- Joins a jack's lifting screw to the load below it, and stops the screw at full retraction.
- Datum: the face against the load, on the screw's axis; upwards is positive.
- Load: four M12 bolts at 88 x 56 mm.
- Screw: M27x2 foot, 33 mm long, under a shoulder 31.8 mm across that seats at 34 mm. Two opposed flats, 24.2 mm across, from 19 to 34 mm, facing +x and -x once the screw is seated.
- Retracted: the plate is stopped by a fixed bush face 34 mm above the datum. The frame's underside is then at 28 mm or higher, with a 70 mm opening.
- M16 nuts under the frame have 30 mm washers, at x ±63 mm and y -59 and +117 mm.
- Loads: 50 kN pushing and pulling. The screw must not work loose.
- 300 a year.

The screw's shoulder presses on a narrow ring between 27 and 31.8 mm: 50,000 / 222 = 225 N/mm². That calls for S355 rather than plain mild steel. I mill plate and boss from one sawn block, so no weld carries the load and the face can be kept square to the thread.

The plate measures 122 x 90 x 15 mm with 13 mm corners. The 90 mm depth and the rounded corners together pass the M16 washers with 3 mm to spare. When the load pulls, two bolts act 18 mm outside the boss: 25 kN x 18 mm over a 90 x 15 mm section gives 133 N/mm².

The boss is 52 mm across, passes the frame's opening and rises to 34 mm, where it seats the screw and meets the stop. It is tapped M27x2 right through. Two M8 cross holes at 24 mm let set screws bear on the flats and lock the thread. The bolt holes are 14 mm.

The model, in CadQuery:

```python
"""Load plate."""

import cadquery as cq

EXTENDED = 2
Z_BASE = 50
EDGE = 1
BUSH_FLANGE_T = 14
PLATE_W, PLATE_T, PLATE_CORNER, PLATE_HOLE_D, PLATE_HOLE_INSET = 122, 15, 13, 14, 17
PLATE_DEPTH = 90  # it passes clear of the M16 nuts under a frame up to 20 thick
PLATE_HOLES_X, PLATE_HOLES_Y = PLATE_W - 2 * PLATE_HOLE_INSET, PLATE_DEPTH - 2 * PLATE_HOLE_INSET
BOSS_D = 52
BOSS_H = Z_BASE - BUSH_FLANGE_T - EXTENDED
BOSS_SET_Z = 24
BOSS_SET_THREAD = 8
FOOT_D = 27

boss = cq.Workplane("XY").circle(BOSS_D / 2).extrude(BOSS_H).edges(">Z").chamfer(EDGE)
boss_set = (
    cq.Workplane("YZ", origin=(0, 0, BOSS_SET_Z))
    .circle(BOSS_SET_THREAD / 2)
    .extrude(BOSS_D, both=True)
)

plate = (
    cq.Workplane("XY")
    .box(PLATE_W, PLATE_DEPTH, PLATE_T, centered=(True, True, False))
    .edges("|Z")
    .fillet(PLATE_CORNER)
    .faces("|Z")
    .edges()
    .chamfer(EDGE)
    .union(boss)
    .faces(">Z")
    .workplane(origin=(0, 0, 0))
    .hole(FOOT_D)
    .rarray(PLATE_HOLES_X, PLATE_HOLES_Y, 2, 2)
    .hole(PLATE_HOLE_D)
    .cut(boss_set)
)

result = plate
```
